An energy chain lies beside a robot track and needs a bed to run in. The chain is 160 mm wide and 64 mm high. Its side links run 68 to 78 mm from its middle, and its cross bars are 4 mm above its underside. With cables, allow 10 kg per metre.

Four equal beds follow each other at a pitch of 1,300 mm. From the middle of each, supporting arms lie 360 mm to one side and 100 mm to the other; each arm has two M6 threads, 80 mm apart across the bed. The first bed also holds the chain's fixed end by two M6 screws, 128 mm apart, 570 mm from the middle on the side of the farther arm.

The chain must not wander sideways. Dusty shop, 160 beds a year.

This is a long channel, so I bend it from 2 mm S235 sheet with both sides up. Length is 1,298 mm, which leaves a 2 mm gap at each joint. The sides are 168 mm apart inside, 4 mm clear of the chain on each side, and at 60 mm overall they guide nearly its whole height.

One end hangs 549 mm past its arm. The folded sides make that harmless: with a second moment of about 190,000 mm⁴ it sags 0.06 mm under 10 kg per metre, half of it by bending and half because the trough tilts over the arm.

The heads of the arm screws lie between the chain's side links. Low button heads, 3.3 mm high, pass under the cross bars. All four pieces carry the two holes for the chain's end, although only the first uses them. That keeps one part number, and any trough fits any place.

The part in CadQuery (millimetres):

```python
"""Chain trough."""

import cadquery as cq

CLEARANCE = {3: 3.4, 4: 4.5, 5: 5.5, 6: 6.6, 8: 9, 10: 11, 12: 13.5, 16: 17.5, 20: 22}
TROUGH, TROUGH_T, TROUGH_START = (1298, 172, 60), 2, 5300  # length, width, height; sheet; the row's start along the track
TROUGH_ARM_X = (-360, 100)
TROUGH_HOLES = 80
CHAIN_FIXED_X = 5400
CHAIN_SCREWS = 128


def channel(length, width, height, t):
    """Bent sheet along x: its back on z = 0, both legs along +z."""
    outside = (
        cq.Workplane("XY")
        .box(length, width, height, centered=(True, True, False))
        .faces("<Z")
        .edges("|X")
        .fillet(2 * t)
    )
    inside = (
        cq.Workplane("XY", origin=(0, 0, t))
        .box(length, width - 2 * t, height, centered=(True, True, False))
        .faces("<Z")
        .edges("|X")
        .fillet(t)
    )
    return outside.cut(inside)


TROUGH_X = TROUGH_START + 0.5 * (TROUGH[0] + 2)
TROUGH_SCREWS = [(x, side * TROUGH_HOLES / 2) for x in TROUGH_ARM_X for side in (-1, 1)]
FIXED_SCREWS = [(CHAIN_FIXED_X - 20 - TROUGH_X, side * CHAIN_SCREWS / 2) for side in (-1, 1)]

screw_holes = (
    cq.Workplane("XY")
    .pushPoints(TROUGH_SCREWS + FIXED_SCREWS)
    .circle(CLEARANCE[6] / 2)
    .extrude(TROUGH_T)
)

result = channel(*TROUGH, TROUGH_T).cut(screw_holes)
```
